Each end of a bike pedal carries an amber lens, and this part holds it there. Two per pedal, 200,000 a year.

The lens is 51.1 x 7.7 x 1.8 mm with 0.8 mm corner radii. It faces outward and is glued in; a moulding stub on one end, up to 3 mm wide and 0.5 long, must find room whichever way round the lens goes.

The pedal gives you a flat-floored recess, 56.9 x 11.9 mm, its walls opening at 3 degrees. Two rectangular holes lie 28 mm apart, centred lengthwise but 0.8 mm off the recess's centreline. They pass through a coated aluminium wall 2.3 mm thick and shrink from 6.2 x 6.0 mm at the front to 5.4 x 5.2 at the back, the first figure being lengthwise. Behind is open space. The lens's face may stand up to 7 mm from the recess's floor.

Load is only road shock on about 2 g, but it must not rattle. It is fitted by thumb, can be taken out again, and lives in full sun.

A snap-in part needs springy plastic that survives sun, so I injection mould it in black ASA.

The frame is 55 x 10 mm, its face 6 mm from the recess's floor. The lens seat is 51.4 x 8 mm, with a 0.8 mm deep pocket at both ends, so the stub fits either way round.

Two pegs go through the holes. Each is slit into two arms, 1.05 mm thick, and a middle post. The first rib is 6.3 mm wide and must pass 5.4 mm, so each arm bends 0.45 mm. Over 5.75 mm of length that is 1.5 x 1.05 x 0.45 / 5.75² = 2.1% strain, under ASA's yield at about 3%. To get that length the slits run up to the frame's back, which stands off the floor on four feet.

The rib then catches about 0.35 mm a side behind the wall. A small wedge on each arm stays pressed on the hole's rear edge and draws the feet down, so nothing rattles. Pinching the arms frees it; the post stops them from being bent too far.

The part in FreeCAD (millimetres):

```python
"""Reflector holder. Two round-ended slits part each peg into two spring arms and a post that stops them."""

from math import radians, tan
import FreeCAD as App
import Part
from FreeCAD import Vector

REFLECTOR_H = 10
REFLECTOR_T = 6
REFLECTOR_L, FOOT_H, FOOT_L, FLOOR_T, RIM_T = 55, 3.1, 6, 1.1, 1
GATE_ROOM, GATE_ROOM_W = 0.8, 4.5  # a pocket for the lens's gate vestige, at both ends so that it fits either way round
LENS_SEAT_L, LENS_SEAT_H = REFLECTOR_L - 2 * (RIM_T + GATE_ROOM), REFLECTOR_H - 2 * RIM_T
PEG_PITCH, PEG_W, PEG_H, PEG_GRIP, ARM_T, PEG_SLIT, ARM_R = 28, 5.2, 4.8, 2.7, 1.05, 1, 0.5
PEG_R, RIBS, RIB_PITCH, RIB_LEAD = 0.9, ((6.3, 5), (6, 4.7), (5.6, 4.3)), 0.7, 24
WEDGE_W, WEDGE_L, WEDGE_ANGLE = 5.85, 1.4, 15  # keeps each arm bent by 0.1 to 0.15 in the coated hole


def slope(degrees):
    return tan(radians(degrees))


def rounded_rect(width, height, radius, z):
    x, y = width / 2 - radius, height / 2 - radius
    centres = (Vector(x, y, z), Vector(-x, y, z), Vector(-x, -y, z), Vector(x, -y, z))
    arcs = [
        Part.makeCircle(radius, centre, Vector(0, 0, 1), 90 * n, 90 * n + 90)
        for n, centre in enumerate(centres)
    ]
    edges = []
    for n, arc in enumerate(arcs):
        start = arcs[n - 1].valueAt(arcs[n - 1].LastParameter)
        edges += [Part.makeLine(start, arc.valueAt(arc.FirstParameter)), arc]
    return Part.Wire(edges)


def tapered_block(width, height, radius, z, depth, taper):
    """A rounded block that narrows downwards from z."""
    inset = depth * slope(taper)
    top = rounded_rect(width, height, radius, z)
    bottom = rounded_rect(width - 2 * inset, height - 2 * inset, radius - inset, z - depth)
    return Part.makeLoft([bottom, top], True, True)


def peg_pairs(spacing):
    """Two points about the middle of each peg."""
    return [Vector(peg_x + side * spacing / 2, 0, 0) for peg_x in (-PEG_PITCH / 2, PEG_PITCH / 2) for side in (-1, 1)]


def lens_room():
    """The holder's seat for the lens; its corners locate the lens, and its ends stand clear of the gate."""
    depth = REFLECTOR_T - FOOT_H - FLOOR_T
    seat = tapered_block(LENS_SEAT_L, LENS_SEAT_H, 0.8, REFLECTOR_T, depth, 1)
    gate = tapered_block(LENS_SEAT_L + 2 * GATE_ROOM, GATE_ROOM_W, 0.5, REFLECTOR_T, depth, 1)
    return seat.fuse(gate)


def peg():
    """A ribbed peg, before it is slit; the first rib catches behind the wall, and a wedge in the hole draws the feet down."""
    stud = Part.Face(rounded_rect(PEG_W, PEG_H, ARM_R, -PEG_GRIP)).extrude(Vector(0, 0, PEG_GRIP + FOOT_H + 0.1))
    for n, size in enumerate(RIBS):
        rib = tapered_block(*size, PEG_R, -PEG_GRIP - n * RIB_PITCH, RIB_PITCH, RIB_LEAD)
        stud = stud.fuse(rib)
    wedge = Part.makeLoft([
        rounded_rect(WEDGE_W, PEG_H - 0.2, PEG_R, -PEG_GRIP),
        rounded_rect(WEDGE_W - 2 * WEDGE_L * slope(WEDGE_ANGLE), PEG_H - 0.2, PEG_R, WEDGE_L - PEG_GRIP),
    ], True)
    return stud.fuse(wedge)


# the ends and the underside are drafted from the middle plane
half_l, half_h = REFLECTOR_L / 2, REFLECTOR_H / 2
draft = half_h * slope(0.6)
plan = Part.Face(Part.makePolygon([
    Vector(half_l, 0, 0), Vector(half_l - draft, half_h, 0), Vector(draft - half_l, half_h, 0),
    Vector(-half_l, 0, 0), Vector(draft - half_l, -half_h, 0), Vector(half_l - draft, -half_h, 0),
    Vector(half_l, 0, 0),
])).extrude(Vector(0, 0, REFLECTOR_T))
section = Part.Face(Part.makePolygon([
    Vector(-REFLECTOR_L, 0, FOOT_H),
    Vector(-REFLECTOR_L, half_h, FOOT_H + draft),
    Vector(-REFLECTOR_L, half_h, REFLECTOR_T),
    Vector(-REFLECTOR_L, -half_h, REFLECTOR_T),
    Vector(-REFLECTOR_L, -half_h, FOOT_H + draft),
    Vector(-REFLECTOR_L, 0, FOOT_H),
])).extrude(Vector(2 * REFLECTOR_L, 0, 0))
holder = plan.common(section).cut(lens_room())

for x in (-PEG_PITCH / 2, PEG_PITCH / 2):
    holder = holder.fuse(peg().translated(Vector(x, 0, 0)))
holder = holder.removeSplitter()

# the roots of the pegs
roots = [
    e for e in holder.Edges
    if abs(e.CenterOfMass.z - FOOT_H) < 0.1 and abs(abs(e.CenterOfMass.x) - PEG_PITCH / 2) < PEG_W
]
holder = holder.makeFillet(ARM_R, roots)

feet = [
    Part.makeBox(FLOOR_T, FOOT_L, FOOT_H + 0.1, point - Vector(FLOOR_T / 2, FOOT_L / 2, 0))
    for point in peg_pairs(2 * PEG_W)
]

slit_r = PEG_SLIT / 2
slit_z = FOOT_H - 0.05 - slit_r
arch = Part.Arc(
    Vector(slit_r, -REFLECTOR_H, slit_z),
    Vector(0, -REFLECTOR_H, slit_z + slit_r),
    Vector(-slit_r, -REFLECTOR_H, slit_z),
).toShape()
sides = Part.makePolygon([
    Vector(-slit_r, -REFLECTOR_H, slit_z),
    Vector(-slit_r, -REFLECTOR_H, -REFLECTOR_H),
    Vector(slit_r, -REFLECTOR_H, -REFLECTOR_H),
    Vector(slit_r, -REFLECTOR_H, slit_z),
])
slit = Part.Face(Part.Wire([arch] + sides.Edges)).extrude(Vector(0, 2 * REFLECTOR_H, 0))
slits = [slit.translated(point) for point in peg_pairs(PEG_W - 2 * ARM_T - PEG_SLIT)]

result = holder.fuse(feet).cut(slits)
Part.show(result)
```
